An operator pushes and steers a 55 kg loaded pod cart by this piece, standing behind it with both hands on a level bar. It mounts on the rear face of a 30 mm square tube with 2 mm corner radii, whose centreline is 665 mm above the floor. Two 3 mm breather holes on that line, 255 mm either side of the middle, must open into it. From that face, everything must stay within 250 mm rearward. A grip 370 mm long has to fit on a straight part of the bar. The proof load is 200 N horizontally forward on the bar. Most people like to push at 900 to 1,000 mm. It is wiped with isopropanol in a cleanroom. 200 a year.

One bent tube gives a continuous shape with only two joints. I choose 304, 25 × 1.5 mm: the mounting face has 26 mm of flat between its corners, so the whole tube end lands on it, over the breather hole.

Four bends share one 55 mm radius, 2.2 diameters, so the mandrel bender keeps a single tool. The ends run straight for 38 mm, which the clamp needs. The uprights then lean back 21° to set the bar 174 mm behind the face, with room for knuckles and shins. A span of 510 mm leaves 400 mm of straight bar for the grip.

The bar is 255 mm above the roots, so each root sees 200 × 255/2 = 25.5 N·m, or 42 MPa on 614 mm³. That puts it at 920 mm from the floor, within the preferred range. A bar at 880 mm would load the roots to only 35 MPa, but it would be 20 mm under that range, which tall operators would notice.

The part in build123d (millimetres):

```python
"""Handle. Its ends lie on y = 0, the mounting face, and centre on z = 0, 665 mm above the floor; it runs out toward +y, then leans up and back."""

from math import radians, tan
from build123d import *

DEPTH = 630
TUBE = 30
WALL = 1.5
UPPER_DECK = 680
HANDLE_D, HANDLE_SPAN, HANDLE_BAR_Z, HANDLE_R, HANDLE_LEAN = 25, 510, 920, 55, 21  # most people like to push at 900 to 1,000 mm
HANDLE_STUB = 38  # straight end, square on the top rear rail
HANDLE_FOOT = Vector(0, DEPTH / 2, UPPER_DECK - TUBE / 2)
HANDLE_KNEE = HANDLE_STUB + HANDLE_R * tan(radians(90 - HANDLE_LEAN) / 2)
HANDLE_RISE = HANDLE_BAR_Z - HANDLE_FOOT.Z
HANDLE_BAR = Vector(0, HANDLE_KNEE + HANDLE_RISE * tan(radians(HANDLE_LEAN)), HANDLE_RISE)

side = [Vector(0, 0, 0), Vector(0, HANDLE_KNEE, 0), HANDLE_BAR]
half = Vector(HANDLE_SPAN / 2, 0, 0)
with BuildPart() as handle:
    with BuildLine():
        FilletPolyline([p - half for p in side] + [p + half for p in reversed(side)], radius=HANDLE_R)
    with BuildSketch(Plane(-half, z_dir=(0, 1, 0))):
        Circle(HANDLE_D / 2)
        Circle(HANDLE_D / 2 - WALL, mode=Mode.SUBTRACT)
    sweep()

result = handle.part
```
